- Job: the turning fork of a pan-tilt camera mount, between pan bearing and tilting head. 2,000 a year.
- Datum: pan axis, on the bearing's top face; x forward.
- Bearing washer: 25 mm bore, 42 mm outside. Inside it a hub has a 6.7 mm pilot, 1.3 mm high, and takes four M3 screws on a 14 mm circle.
- Tilt axis: along y, 43.5 mm up. Its two discs, 19.2 mm across, have outer faces 37.0 mm apart and four M3 threads each on a 14 mm circle. A screw head 5.5 mm across stands out of the left one; the right one slides freely along the axis.
- Head: tilts from 45° down to 90° up. When level, a plug with sideways wires lies 14 mm ahead of the tilt axis and 5 mm below, on the right. The cover's rear edge runs from (−3.8, 22) to (6.3, 12), measured from the tilt axis, and overlaps the fork sideways.
- Load: 2.94 N m about either axis; 30 N sideways up to 73 mm above the tilt axis.

A fork of 1.5 mm 5052-H32, laser cut and bent twice, needs no tool of its own except a mandrel. The arms are 54 mm high but only 37.3 mm apart, so they are folded over a mandrel. That width leaves 0.3 mm to slide the discs in; the right disc then slides out to meet its arm.

The right disc slides, so a knock to the left pushes on one arm alone: at most 30 N × 42 mm on a 20 x 1.5 mm section, or 168 MPa against about 190 MPa yield. A blocked pan drive is harder on it. By estimate the bends' edges just reach yield, so that must be tested.

At 45° down the plug lies 6 mm ahead of the tilt axis and 13 mm below. A notch in the arm's front edge leaves room for its wires, and the arm is cranked back to 21 mm behind the axis to keep its width there. The slanted upper rear edge clears the cover by 2 mm at 90° up.

An 11 mm eye passes the centre screw's head. The disc screws' holes would just break into it, so they are open slots, 3.2 mm wide.

The model, in CadQuery:

```python
"""Yoke."""

import math
import cadquery as cq

SHEET = 1.5
BEND_R = 1.5
BEND_OUT = BEND_R + SHEET
CLEAR_M3 = 3.4
FORK_PLAY = 0.3  # the fork is this much wider than the two discs that slide into it


def corners(x, y):
    return [(sx * x, sy * y) for sx, sy in ((1, 1), (-1, 1), (-1, -1), (1, -1))]


TILT_H = 43.5  # tilt axis above the yoke's underside
SERVO_FACE = 16
DISC_T = 2.5
DISC_FACE = SERVO_FACE + DISC_T
DISC_CIRCLE = 14  # four M3
DISC_HOLES = corners(*[DISC_CIRCLE / 2 * math.cos(math.radians(45))] * 2)
YOKE_IN = DISC_FACE + FORK_PLAY / 2
YOKE_FLAT = YOKE_IN - BEND_R
YOKE_NECK = 10
YOKE_CENTRE = 7  # takes the hub's pilot
YOKE_QUARTER = [(0, YOKE_FLAT), (YOKE_NECK, YOKE_FLAT), (17.6, 9.3, 3), (17.6, 1.5, 0.5), (13.3, 1.5, 1.4), (13.3, 0)]
ARM_HALF, ARM_CRANK = 10.5, -21
ARM_OUTLINE = [(YOKE_NECK, BEND_OUT), (ARM_HALF, 4, 1), (ARM_HALF, 15.4, 3), (-1.2, 27.1, 3), (ARM_HALF, TILT_H - 4.7, 3), (ARM_HALF, TILT_H + 4.2, 3),
               (4.2, TILT_H + ARM_HALF, 3), (-4.2, TILT_H + ARM_HALF, 3), (ARM_CRANK, 38, 3), (ARM_CRANK, 17.5, 3), (-ARM_HALF, 7, 3), (-ARM_HALF, 4, 1), (-YOKE_NECK, BEND_OUT)]
ARM_EYE, ARM_SLOT = 11, 3.2


def outline(points):
    """A sketch through corners (u, v), or (u, v, radius) where they are rounded."""
    sketch = cq.Sketch().polygon([p[:2] for p in points + points[:1]])
    for u, v, radius in (p for p in points if len(p) > 2):
        sketch = sketch.vertices(cq.selectors.NearestToPointSelector((u, v, 0))).fillet(radius).reset()
    return sketch


def mirrored(half, su, sv):
    """A run of corners that ends on a line of symmetry, and its image on the way back."""
    return half[:-1] + [(su * p[0], sv * p[1], *p[2:]) for p in half[-2::-1]]


def both_halves(half, su=1, sv=-1):
    return outline(mirrored(half, su, sv)[1:-1])


def four_quarters(quarter):
    return both_halves(mirrored(quarter, 1, -1), -1, 1)


def bend_section(centre):
    """The sheet's section through a bend, from the floor up to the arm."""
    u, v = centre
    s = math.sin(math.radians(45))
    return (
        cq.Workplane("YZ")
        .moveTo(u, v - BEND_OUT)
        .threePointArc((u + BEND_OUT * s, v - BEND_OUT * s), (u + BEND_OUT, v))
        .lineTo(u + BEND_R, v)
        .threePointArc((u + BEND_R * s, v - BEND_R * s), (u, v - BEND_R))
        .close()
    )


floor = (
    cq.Workplane("XY")
    .placeSketch(four_quarters(YOKE_QUARTER))
    .extrude(SHEET)
    .pushPoints([(0, 0)])
    .circle(YOKE_CENTRE / 2)
    .cutThruAll()
    .pushPoints(DISC_HOLES)
    .circle(CLEAR_M3 / 2)
    .cutThruAll()
)

arm = (
    cq.Workplane("XZ", origin=(0, YOKE_IN + SHEET, 0))
    .placeSketch(outline(ARM_OUTLINE))
    .extrude(SHEET)
    .pushPoints([(0, TILT_H)])
    .circle(ARM_EYE / 2)
    .cutThruAll()
)
for turn in (45, -45):
    arm = arm.pushPoints([(0, TILT_H)]).slot2D(DISC_CIRCLE + ARM_SLOT, ARM_SLOT, turn).cutThruAll()

side = arm.union(bend_section((YOKE_FLAT, BEND_OUT)).extrude(YOKE_NECK, both=True))

result = floor.union(side).union(side.mirror("XZ"))
```
